The gear takes a small motor's turn through a right angle and passes it on. It runs loose on a hardened 3 mm pin at 1,850 to 2,600 rpm, with 16 mN m, and 20 at peak. Measured along the pin from the front thrust face, the motor's axis crosses at 10.9 mm. Its acetal bevel pinion has 10 teeth of module 0.5 and must be slowed 2.7 times; the motor comes from one side, and the larger bevel must lie in front of its axis. A parallel shaft 15.5 mm away carries an acetal wheel of 50 teeth, module 0.5, from 0.25 to 3.05 mm. The bevel pinion's teeth have a profile shift of +0.3 module, the wheel's of -0.3. The next gear on the pin has its face at 23.5 mm. Grease is allowed, noise is not; 200,000 a year.

The ratio gives 27 bevel teeth, and the shaft distance gives the pinion: 2 x 15.5 / 0.5 - 50 = 12 teeth. Moulding both as one piece saves a joint that would have to carry the torque. The tooth force is small, 20 mN m / 3 mm = 7 N at peak, so plastic will do. I choose PA6 because both mates are acetal, and unlike plastics run better together.

The pinion is 3.4 mm wide and overlaps the whole mating wheel. A plain sleeve, 6 mm across at its root, runs on from the bevel to within 0.15 mm of the next gear. The bevel's thrust holds the gear against the front face; the sleeve stops it from sliding the other way, too deep into mesh.

The bore is 3.12 mm over 5.6 mm, centred between the two sets of teeth, and widens from there to both ends. Two core pins form it, one from each end, and the widening gives them their draft.

The part in FreeCAD (millimetres):

```python
"""First cluster gear. The pin lies along Z, where the names say Y; the front thrust face is at Z = -15.2, and the next gear lies toward +Z."""

import math

import FreeCAD as App
import Part
from FreeCAD import Vector

SIDES = (-1, 1)
FRONT, REAR = SIDES
DRAFT = 0.6  # degrees, on ribs, bosses and pockets
PLAY = 0.15  # between mouldings that slide
MODULE, SHIFT, BACKLASH, PRESSURE_ANGLE = 0.5, 0.3, 0.1, 20
PINION_T = 12
MOTOR_PINION_T = 10
BEVEL_T = 27
BEVEL_TOE, BEVEL_BACK = 0.7, -4.6
PIN_D = 3
RUNNING = 0.12
THRUST_Y = {FRONT: -15.2, REAR: 15.9}  # the faces that the gears run between
SECOND_GEAR_Y = (-14.95, -12.15)
THIRD_GEAR_Y = (8.3, 11.75)
GEAR_HUB_D = 7.4
FIRST_LAND_Y = -10
MOTOR_D = 24.4
MOTOR_Y = THIRD_GEAR_Y[0] - 0.4 - MOTOR_D / 2  # the third wheel passes behind the motor

ORIGIN, Z_AXIS = Vector(0, 0, 0), Vector(0, 0, 1)


def sin(angle):
    return math.sin(math.radians(angle))


def cos(angle):
    return math.cos(math.radians(angle))


def tan(angle):
    return math.tan(math.radians(angle))


def about(middle, width):
    return middle - width / 2, middle + width / 2


def line(a, b):
    return Part.LineSegment(a, b).toShape()


def arc(a, b, c):
    return Part.Arc(a, b, c).toShape()


def boss(root, tip, d, draft):
    """A round boss on Z; it narrows from root to tip."""
    length = abs(tip - root)
    return Part.makeCone(d / 2, d / 2 - tan(draft) * length, length, Vector(0, 0, root), Vector(0, 0, tip - root))


def turned(*profile):
    """A profile of radius and height, revolved about Z."""
    points = [Vector(r, 0, z) for r, z in profile]
    return Part.Face(Part.makePolygon(points + points[:1])).revolve(ORIGIN, Z_AXIS, 360)


def drafted_bore(d, start, land, end, lead_in=0.2):
    """A hole along Z that fits over the span land, and widens from there to both mouths."""
    low, high = (d / 2 + tan(DRAFT) * run for run in (land[0] - start, end - land[1]))
    return turned((0, start), (low + lead_in, start), (low, start + lead_in), (d / 2, land[0]), (d / 2, land[1]), (high, end - lead_in), (high + lead_in, end), (0, end))


def flank(teeth, module, shift):
    """Radius and half thickness (degrees) of a tooth at its root, and at the start, middle and tip of its involute."""
    pitch, involute = module * teeth / 2, lambda angle: math.tan(angle) - angle
    base, root, tip = pitch * cos(PRESSURE_ANGLE), pitch - (1.25 - shift) * module, pitch + (1 + shift) * module
    at_base = (math.pi / 2 + 2 * shift * tan(PRESSURE_ANGLE)) / teeth - BACKLASH / 4 / pitch + involute(math.radians(PRESSURE_ANGLE))
    start = max(base, root + 0.1)
    return [(r, math.degrees(at_base - involute(math.acos(min(base / r, 1))))) for r in (root, start, (start + tip) / 2, tip)]


def spur_outline(teeth):
    """A pinion has a tooth on Y."""
    half = flank(teeth, MODULE, SHIFT)
    pitch = 360 / teeth
    rise, fall = ([Vector(r * cos(w), way * r * sin(w), 0) for r, w in half] for way in SIDES)
    following = App.Rotation(Z_AXIS, pitch).multVec(rise[0])
    tooth = [line(*rise[:2]), arc(*rise[1:]), line(rise[3], fall[3]), arc(*fall[:0:-1]),
             line(fall[1], fall[0]), line(fall[0], following)]
    return Part.Face(Part.Wire([edge.rotated(ORIGIN, Z_AXIS, 90 + pitch * k) for k in range(teeth) for edge in tooth]))


def spur(teeth, start, end):
    return spur_outline(teeth).translated(Vector(0, 0, start)).extrude(Vector(0, 0, end - start))


def bevel(teeth, mate, shift, back, first_gap):
    """A straight bevel gear under its apex at the origin."""
    cone = math.degrees(math.atan2(teeth, mate))
    heel, up = Vector(MODULE * teeth / 2, 0, -MODULE * mate / 2), Vector(cos(cone), 0, sin(cone))
    virtual = teeth / cos(cone)
    half = flank(virtual, MODULE, shift)

    def spot(r, angle):
        return heel + up * (r * cos(angle) - MODULE * virtual / 2) + Vector(0, r * sin(angle), 0)

    def gap(size):
        a, b = ([spot(r, way * (180 / virtual - w)) * size for r, w in half] for way in SIDES)
        return Part.Wire([line(*a[:2]), arc(*a[1:]), line(a[3], a[3] + up), line(a[3] + up, b[3] + up),
                          line(b[3] + up, b[3]), arc(*b[:0:-1]), line(b[1], b[0]), line(b[0], a[0])])

    tip, root = spot(half[3][0], 0), spot(half[0][0] - 0.15, 0) * BEVEL_TOE
    cutter = Part.makeLoft([gap(1.25), gap(0.6)], True, True)
    blank = turned((0, back), (tip.x, back), (tip.x, tip.z), (tip.x * BEVEL_TOE, tip.z * BEVEL_TOE), (root.x, root.z), (0, root.z))
    return blank.cut([cutter.rotated(ORIGIN, Z_AXIS, first_gap + 360 * k / teeth) for k in range(teeth)])


start, end, shoulder = THRUST_Y[FRONT] + PLAY, THIRD_GEAR_Y[0] - PLAY, SECOND_GEAR_Y[1] + 0.5
part = bevel(BEVEL_T, MOTOR_PINION_T, -SHIFT, BEVEL_BACK, 90).translated(Vector(0, 0, MOTOR_Y))
part = part.fuse([
    boss(MOTOR_Y + BEVEL_BACK, shoulder, GEAR_HUB_D + 0.1, 1),
    spur(PINION_T, start, shoulder),
    boss(MOTOR_Y + BEVEL_BACK + 1, end, PIN_D + 3, 1),
])
part = part.cut(drafted_bore(PIN_D + RUNNING, start, about(FIRST_LAND_Y, 5.6), end))

result = part.removeSplitter()
Part.show(result)
```
